A 5 kg battery lies along the fuselage of a catapult-launched drone, and a cross frame 3 mm behind it must stop it at launch, when 40 m/s² drives it aft with 200 N. The battery is 100 mm wide and stands from z = -48 to 54, with y and z measured from the axis of the tube, whose bore is 157 mm. Its power leads leave the rear face at z = 36 and must stay free. The frame is bonded to the tube, to side strips 14 mm high at z = 0 with inner faces at y = ±72, to a 28 mm wide belly member topping out at z = -62, and to a tray 100 × 3 mm with its top at z = -48. Two struts butt on its aft face, 75 mm from the axis and 31° below level, each pushing with up to 830 N. Leave ways for other leads at y = ±64, z = -18. Yearly need: 40.

The power leads leave above the axis, so a full ring would only get in their way. I make a half frame that ends at z = 6, just under the top of the side strips, and dips to z = -22 in the middle.

What remains behind the battery is a band 24 mm high and as wide as the pack. At launch the 200 N bends it between the glued rims, 140 mm apart: 100 × 70 - 100 × 25 = 4500 N·mm. In the frame's 6 mm alone that falls on 24 × 6²/6 = 144 mm³, or 31 MPa. Birch plywood bears about 50 MPa along its face grain and 30 across it, so the face grain must run across the fuselage.

That is for a steady push. A band of 6 mm gives about 1.8 mm under 200 N, so a pack that first slides through the 3 mm gap strikes with about three times the load, over 90 MPa, and can break it. I therefore glue a strip of 3 mm birch plywood, 100 × 24 mm with its grain the same way, to the band's front face. It closes the gap and makes the band 9 mm thick: 4500 N·mm on 24 × 9²/6 = 324 mm³ leaves 14 MPa, or 28 if the load comes on all at once. The pack must be set against the strip, for 1 mm of slack already brings about 44 MPa.

The 6 mm thickness is also there for the glued rim and for the struts, which land on solid wood outside the tray's slot and below the lead holes.

Frame and strip are laser-cut birch plywood, since every feature goes straight through. Notches for side strips and belly member have 0.1 to 0.15 mm of glue room at each face, and the two lead holes are 14 mm.

The part in CadQuery (millimetres):

```python
"""Battery frame. A half frame, the battery's rear stop."""

import cadquery as cq

BOND, GLUE_LINE = 0.2, 0.1  # play of a glued seat across it, and on one face
PLY, THICK_PLY = 3, 6
BODY_R = 80
BODY_WALL = 1.5
INSIDE_R = BODY_R - BODY_WALL - GLUE_LINE
NOSE_FRAME_X = 336
SILL = (6, 14)
SILL_Y = 75
TRAY = (14, NOSE_FRAME_X + THICK_PLY / 2, 50)
TRAY_Z = -48
KEEL_TOP = -62
KEEL_HALF = 14
WAY_Y = 64
WAY_Z = -18
WAY_D = 14
STOP_STRIP = (100, 24)  # width and height of the strip that closes the gap to the battery; its face grain runs across the fuselage, as the frame's does


def across(x):
    """The plane of a fuselage frame: its x is the aircraft's y, its y is up."""
    return cq.Workplane("YZ", origin=(x, 0, 0))


def oblong(plane, x0, x1, y0, y1):
    return plane.moveTo((x0 + x1) / 2, (y0 + y1) / 2).rect(x1 - x0, y1 - y0)


rear = across(-THICK_PLY / 2)

sill_notches = (
    rear.pushPoints([(SILL_Y + 2, 0), (-SILL_Y - 2, 0)])
    .rect(SILL[0] + 4 + BOND, SILL[1] + BOND)
    .extrude(THICK_PLY)
)
cable_ways = (
    rear.pushPoints([(WAY_Y, WAY_Z), (-WAY_Y, WAY_Z)])
    .circle(WAY_D / 2)
    .extrude(THICK_PLY)
)
keel_notch = oblong(rear, -KEEL_HALF - 0.15, KEEL_HALF + 0.15, -90, KEEL_TOP + 0.15).extrude(THICK_PLY)
tray_slot = oblong(rear, -TRAY[2] - 0.15, TRAY[2] + 0.15, TRAY_Z - PLY - 0.1, TRAY_Z + 1.5).extrude(THICK_PLY)
upper_half = oblong(rear, -90, 90, SILL[1] / 2 - 1, 90).extrude(THICK_PLY)
trough = (
    rear.polyline([(-50, 10), (-36, -22), (36, -22), (50, 10)])
    .close()
    .extrude(THICK_PLY)
    .edges("|X and <Z")
    .fillet(12)
)

# the strip, glued to the front face above the tray's slot
strip = oblong(
    across(THICK_PLY / 2),
    -STOP_STRIP[0] / 2,
    STOP_STRIP[0] / 2,
    TRAY_Z + 1.5,
    TRAY_Z + 1.5 + STOP_STRIP[1],
).extrude(PLY)

result = (
    rear.circle(INSIDE_R)
    .extrude(THICK_PLY)
    .cut(sill_notches)
    .cut(cable_ways)
    .cut(keel_notch)
    .cut(tray_slot)
    .cut(upper_half)
    .cut(trough)
    .union(strip)
)
```
